Carries a robot's column foot on the inner ring of its slewing bearing. Datum: swing axis and the inner ring's top face; angles from +x.

- Inner ring: 390 bore, 489.9 outside, eighteen M12 screws, the first at 0°, coming up on a 436 circle and standing 18 out of the top face. The fixed outer ring lies 10 lower.
- Column foot, above: bears between diameters 590 and 724; inside and outside that ring it hangs 2.5 lower. Ten M12 screws from above at radius 330, every 30° from 135° to 405°; two 12 mm dowels at 0° and 180°, same radius.
- A pinion of 108 diameter passes down at radius 350, 90°.
- Grease nipples, 15 across, rise at radius 218, 10° and 170°.
- From above, the outer ring's screws (radius 270) and teeth (304) must be reached at 150°.
- Cables rise on the axis.
- Room: drum of 820 bore.
- Load: 5.8 kNm tilt, 10.6 kN weight. The 3 m column must stand square.
- 150 a year.

Squareness governs here, because any error between the two faces leans a 3 m column.

The part is a disc of 720, to fit inside the foot's 724, cut from 25 mm S235 plate. A recess 2 deep and 490.25 wide is milled below to locate it on the inner ring. Above, only a land outside 596 is left standing and ground parallel to that recess. The middle lies 3.5 lower, which clears the foot's 2.5 boss by 1.

The ring's screws reach 18 mm into 19 mm of thread, 1.5 diameters. Tilt adds 4 x 5,800 / (18 x 0.436) = 3.0 kN to the worst of them.

The pinion's way is 116 across and breaks out through the rim. A 60 hole at radius 285 reaches both teeth and screws, and two 18 holes pass the nipples. The cables have a 360 bore. Six small holes near the rim hold the disc while it is milled.

The part in FreeCAD (millimetres):

```python
"""Turntable. The column's foot stands on its ground land. z = 0 is its underside; the inner ring's top face lies at z = 2."""

import math
import FreeCAD as App
import Part
from FreeCAD import Vector

CLEAR = {3: 3.4, 4: 4.5, 5: 5.5, 6: 6.6, 8: 9, 10: 11, 12: 13.5, 16: 17.5}
LEAD_IN = 0.5


def polar(r, angle):
    return r * math.cos(math.radians(angle)), r * math.sin(math.radians(angle))


def circle_of(d, count, start=0):
    return [polar(d / 2, start + 360 * k / count) for k in range(count)]


def disc(d, z0, z1, at=(0, 0)):
    return Part.makeCylinder(d / 2, abs(z1 - z0), Vector(*at, min(z0, z1)))


def holes(top, at, d, depth):
    """Like holes, entered from a face: drilled, tapped or reamed."""
    return [disc(d, top - depth, top, p) for p in at]


def lead_in(d, z, into=-1, at=(0, 0)):
    """The chamfer at the mouth of a bore that runs from z in the direction into."""
    return Part.makeCone(d / 2 + LEAD_IN, d / 2, LEAD_IN, Vector(*at, z), Vector(0, 0, into))


class SLEW:
    m = 4
    teeth = 150
    race = 490
    play = 0.25
    inner = circle_of(436, 18)
    ports = [polar(218, a) for a in (10, 170)]


class TABLE:
    d = 720
    hole = 360
    t = 24.5
    sunk = 2
    land = 596
    web = 21


class SPY:  # the ring's teeth are greased through it, and its outer screws are reached
    d = 60
    at = polar(285, 150)


class SWING_PINION:
    teeth = 25


SWING_CENTRE = SLEW.m * (SLEW.teeth + SWING_PINION.teeth) / 2
PINION_WAY = 116


class FOOT:
    t = 25
    bolts = [polar(330, a) for a in range(135, 406, 30)]
    dowels = circle_of(660, 2)
    dowel = 12


NIPPLE_WAYS = holes(FOOT.t, SLEW.ports, 18, FOOT.t)  # through foot and turntable
SPY_HOLE = holes(FOOT.t, [SPY.at], SPY.d, FOOT.t)
TABLE_RING_TAPS = holes(TABLE.web, SLEW.inner, 12, TABLE.web - TABLE.sunk)
TABLE_CLAMP_HOLES = holes(TABLE.t, circle_of(696, 6), CLEAR[6], TABLE.t)  # it is held by these while it is milled
TABLE_TAPS = holes(TABLE.t, FOOT.bolts, 12, TABLE.t)
TABLE_DOWELS = holes(TABLE.t, FOOT.dowels, FOOT.dowel, TABLE.t)

table = disc(TABLE.d, 0, TABLE.t)
table = table.cut(disc(TABLE.hole, 0, TABLE.t))
table = table.cut(disc(TABLE.land, TABLE.web, TABLE.t))
table = table.cut(disc(PINION_WAY, 0, TABLE.t, (0, SWING_CENTRE)))
table = table.cut(disc(SLEW.race + SLEW.play, 0, TABLE.sunk))
table = table.cut(lead_in(SLEW.race + SLEW.play, 0, 1))
table = table.cut(TABLE_RING_TAPS + TABLE_TAPS + TABLE_DOWELS + TABLE_CLAMP_HOLES + NIPPLE_WAYS + SPY_HOLE)

result = table.removeSplitter()
Part.show(result)
```
